The plate joins a robot to its travelling guides. Datum: the robot's axis, x along travel, y across. One per machine, 120 a year.

Above, four welded pads, 115 x 130, stand at (±177.5, ±220); the robot's M20 screws, at (±197.5, ±242.5), may run on through them. Its leads, with a 46 mm plug, drop through the middle.

Below, six welded spacers, 70 x 80 mm at most, stand at x = 0 and ±222, y = ±365. Four M8 x 80 screws on 50 x 50 pass down through each 54 mm spacer and 10 mm into a guide block; their heads must be sunk.

A drive bracket hangs below on M12 screws at x = -110 and 212, y = -450 and -494, with a 10 mm dowel between each pair. A 3 mm hood lies flush on top from y = -516 outward, screwed at y = -528. End covers screw down at x = ±275, a side cover at y = 425. The hood's side walls screw to the plate's ends at y = -448 and -500.

Smaller things need threads too. On top: a junction box, whose cables come up through the plate at (-225, -455), and four M12 lifting points. Below: the oil distributor and its pipe clips, a cable pan, a cable clamp, the switch flag, a pointer and the earth lead. A few M6 and M8 threads are spare.

Load: 1,000 kg, 6 kN·m tilting, 7 kN drive thrust.

One rail can take 4.9 + 6/0.73 = 13.1 kN, 122.5 mm outside the robot's screws. Across that line, 30 mm of S235 sees 13,100 x 122.5/(526 x 30²/6) = 20 MPa. Stress would allow less, but stiffness and threads don't. The M8 heads sit 14 mm deep with 16 mm of steel under them, and blind threads enter from both faces.

The plate is 570 mm long, so the cover screws at x = ±275 fit between the outer spacers and the edge. It runs from y = -540, beyond the hood's screws, to the side cover at 425. The near corners taper by 2 mm to guide the hood on.

It is plasma-cut with stock all round. Pads and spacers are welded on and the whole is stress relieved before milling, so no weld distortion remains in the faces. The underside is cut 2 mm deep outward of y = -427, as a true face for the drive bracket. A 3 mm step on top takes the hood. A 185 mm hole passes the leads and plug.

The part in CadQuery (millimetres):

```python
"""Carriage plate."""

import math
import cadquery as cq


class Holes:
    """A pattern: size, depth, direction, mouths."""

    def __init__(self, d, depth, way, at, blind=False):
        self.d = d
        self.depth = depth
        self.way = way
        self.at = at
        self.blind = blind


UP = (0, 0, 1)
DOWN = (0, 0, -1)
NEAR = (0, -1, 0)
BOTH = (-1, 1)
PITCH = {4: 0.7, 5: 0.8, 6: 1, 8: 1.25, 10: 1.5, 12: 1.75, 16: 2, 20: 2.5, 24: 3}
TAP_DRILL = {4: 3.3, 5: 4.2, 6: 5, 8: 6.8, 10: 8.5, 12: 10.2, 16: 14, 20: 17.5, 24: 21}
CLEAR = {4: 4.5, 5: 5.5, 6: 6.6, 8: 9, 10: 11, 12: 13.5, 16: 18}
RAIL_Y = 365
BLOCK_H = 55
BLOCK_X = 222
BLOCK_GRID = 50
BLOCK_SPOTS = [(k * BLOCK_X, s * RAIL_Y) for s in BOTH for k in (-1, 0, 1)]
BLOCK_TAPS = Holes(8, 12, DOWN, [(a * BLOCK_GRID / 2, b * BLOCK_GRID / 2, BLOCK_H) for a in BOTH for b in BOTH])
FLAG_Y = 256
POINTER_X = -262
DECK_L = 570
DECK_T = 30
DECK_FAR = 425
DECK_NEAR = -540
DECK_RELIEF = 2
CABLE_HOLE = 185
DECK_LEAD_IN = (2, 30)  # the near corners guide the hood on
LAND_Y = -427
PAD_X = 177.5
PAD_Y = 220
PAD_BOLT = (20, 22.5)
DECK_SCREWS = Holes(CLEAR[8], DECK_T, DOWN, [(bx + x, by + y, DECK_T) for bx, by in BLOCK_SPOTS for x, y, _ in BLOCK_TAPS.at])
DECK_BORES = Holes(14, 14, DOWN, DECK_SCREWS.at)
DECK_RELIEFS = Holes(22, DECK_T, DOWN, [(a * (PAD_X + PAD_BOLT[0]), b * (PAD_Y + PAD_BOLT[1]), DECK_T) for a in BOTH for b in BOTH])
LIFT_TAPS = Holes(12, DECK_T, DOWN, [(a * 140, b * 318, DECK_T) for a in BOTH for b in BOTH])
SPARE_TAPS = Holes(8, DECK_T, DOWN, [(a * x, b * RAIL_Y, DECK_T) for a in BOTH for b in BOTH for x in (100, 124)])
OIL_X = -167
OIL_Y = 55
OIL_TAPS = Holes(6, DECK_T, DOWN, [(OIL_X + s * 17, OIL_Y, DECK_T) for s in BOTH])
SMALL_TAPS = Holes(6, DECK_T, DOWN, [(x, OIL_Y, DECK_T) for x in (-252, -234, 223, 256)])
BRANCH_Y = 292
TRUNK_TAPS = Holes(5, 11, UP, [(OIL_X, y, 0) for y in (-210, -70, 200)], True)
BRANCH_TAPS = Holes(5, 11, UP, [(a * 90, b * BRANCH_Y, 0) for a in BOTH for b in BOTH], True)
PAN_W = 200
PAN_FLANGE = 22
PAN_TAPS = Holes(6, 12, UP, [(s * (PAN_W + PAN_FLANGE + 2) / 2, y, 0) for s in BOTH for y in (-75, 105)], True)
HOLDER_XS = (-184, -105)
HOLDER_Y = -417
HOLDER_TAPS = Holes(6, 12, UP, [(x, HOLDER_Y, 0) for x in (HOLDER_XS[0] + 7, HOLDER_XS[1] - 7)], True)
DECK_EARTH = Holes(6, 14, UP, [(-240, -515, DECK_RELIEF)], True)
POINTER_TAPS = Holes(6, 12, UP, [(POINTER_X, y, DECK_RELIEF) for y in (-462, -484)], True)
EDGE_X = 275
FRAME_TAPS = Holes(6, 12, DOWN, [(s * EDGE_X, y, DECK_T) for s in BOTH for y in (-405, 0, 405)], True)
FLAG_TAPS = Holes(6, 12, UP, [(s * 70, FLAG_Y - 26, 0) for s in BOTH], True)
SHIELD_TAPS = Holes(6, 12, NEAR, [(x, DECK_FAR, 16) for x in (-170, 0, 170)], True)
BOX_X = -200
BOX_Y = -455
BOX_PORT = Holes(25, DECK_T, DOWN, [(BOX_X - 25, BOX_Y, DECK_T)])
BOX_TAPS = Holes(6, 12, DOWN, [(BOX_X, BOX_Y + s * 42, DECK_T) for s in BOTH], True)
HANGER_SCREW_XS, HANGER_PIN_Y = (-110, 212), -472
HANGER_TAPS = Holes(12, 18, UP, [(x, HANGER_PIN_Y + s * 22, DECK_RELIEF) for x in HANGER_SCREW_XS for s in BOTH], True)
HANGER_PINS = Holes(10, 15, UP, [(x, HANGER_PIN_Y, DECK_RELIEF) for x in HANGER_SCREW_XS], True)
HOOD_T = 3
HOOD_IN = -516
HOOD_TAPS = Holes(6, 12, DOWN, [(x, -528, DECK_T - HOOD_T) for x in (-EDGE_X, -92, 92, EDGE_X)], True)
LEFT_EAR_TAPS, RIGHT_EAR_TAPS = (Holes(6, 12, (-s, 0, 0), [(s * DECK_L / 2, y, 15) for y in (-448, -500)], True) for s in BOTH)
UNDER_TAPS = [FLAG_TAPS, PAN_TAPS, HOLDER_TAPS, POINTER_TAPS, DECK_EARTH, TRUNK_TAPS, BRANCH_TAPS, HANGER_TAPS]
DECK_TAPS = [LIFT_TAPS, SPARE_TAPS, OIL_TAPS, SMALL_TAPS, FRAME_TAPS, BOX_TAPS, HOOD_TAPS, SHIELD_TAPS, LEFT_EAR_TAPS, RIGHT_EAR_TAPS, *UNDER_TAPS]


def drilled(body, holes, d=None, depth=None, blind=False):
    """Cuts a pattern of plain holes; blind ones end in the drill's point."""
    r, depth = (d or holes.d) / 2, depth or holes.depth
    way = cq.Vector(*holes.way)
    mouths = cq.Workplane("XY").pushPoints(holes.at)
    drill = cq.Solid.makeCylinder(r, depth, cq.Vector(0, 0, 0), way)
    body = body.cut(mouths.eachpoint(lambda loc: drill.moved(loc)))
    if blind:
        point = cq.Solid.makeCone(r, 0, r * math.tan(math.radians(31)), way * depth, way)
        body = body.cut(mouths.eachpoint(lambda loc: point.moved(loc)))
    return body


def tapped(body, holes):
    """Cuts a pattern of threads; blind ones are drilled two pitches deeper."""
    body = drilled(body, holes)
    if holes.blind:
        body = drilled(body, holes, TAP_DRILL[holes.d], holes.depth + 2 * PITCH[holes.d], blind=True)
    return body


def reamed(body, holes):
    """Cuts a pattern of dowel holes; blind ones are drilled 1 deeper."""
    body = drilled(body, holes)
    if holes.blind:
        body = drilled(body, holes, holes.d - 0.2, holes.depth + 1, blind=True)
    return body


def slab(xs, ys, zs):
    """A block between two values on each axis."""
    size = [abs(b - a) for a, b in (xs, ys, zs)]
    return cq.Workplane("XY").box(*size, centered=False).translate((min(xs), min(ys), min(zs)))


def span(size, middle=0):
    return middle - size / 2, middle + size / 2


def deck_outline():
    half = [(DECK_L / 2 - DECK_LEAD_IN[0], DECK_NEAR), (DECK_L / 2, DECK_NEAR + DECK_LEAD_IN[1]), (DECK_L / 2, DECK_FAR)]
    return half + [(-x, y) for x, y in half[::-1]]


plate = (
    cq.Workplane("XY")
    .polyline(deck_outline())
    .close()
    .extrude(DECK_T)
    .cut(slab(span(DECK_L), (LAND_Y, DECK_NEAR), (0, DECK_RELIEF)))
    .cut(slab(span(DECK_L), (DECK_NEAR, HOOD_IN), (DECK_T - HOOD_T, DECK_T)))
    .cut(cq.Workplane("XY").circle(CABLE_HOLE / 2).extrude(DECK_T))
)
for holes in (DECK_SCREWS, DECK_BORES, DECK_RELIEFS, BOX_PORT):
    plate = drilled(plate, holes)
for holes in DECK_TAPS:
    plate = tapped(plate, holes)
plate = reamed(plate, HANGER_PINS)

result = plate
```
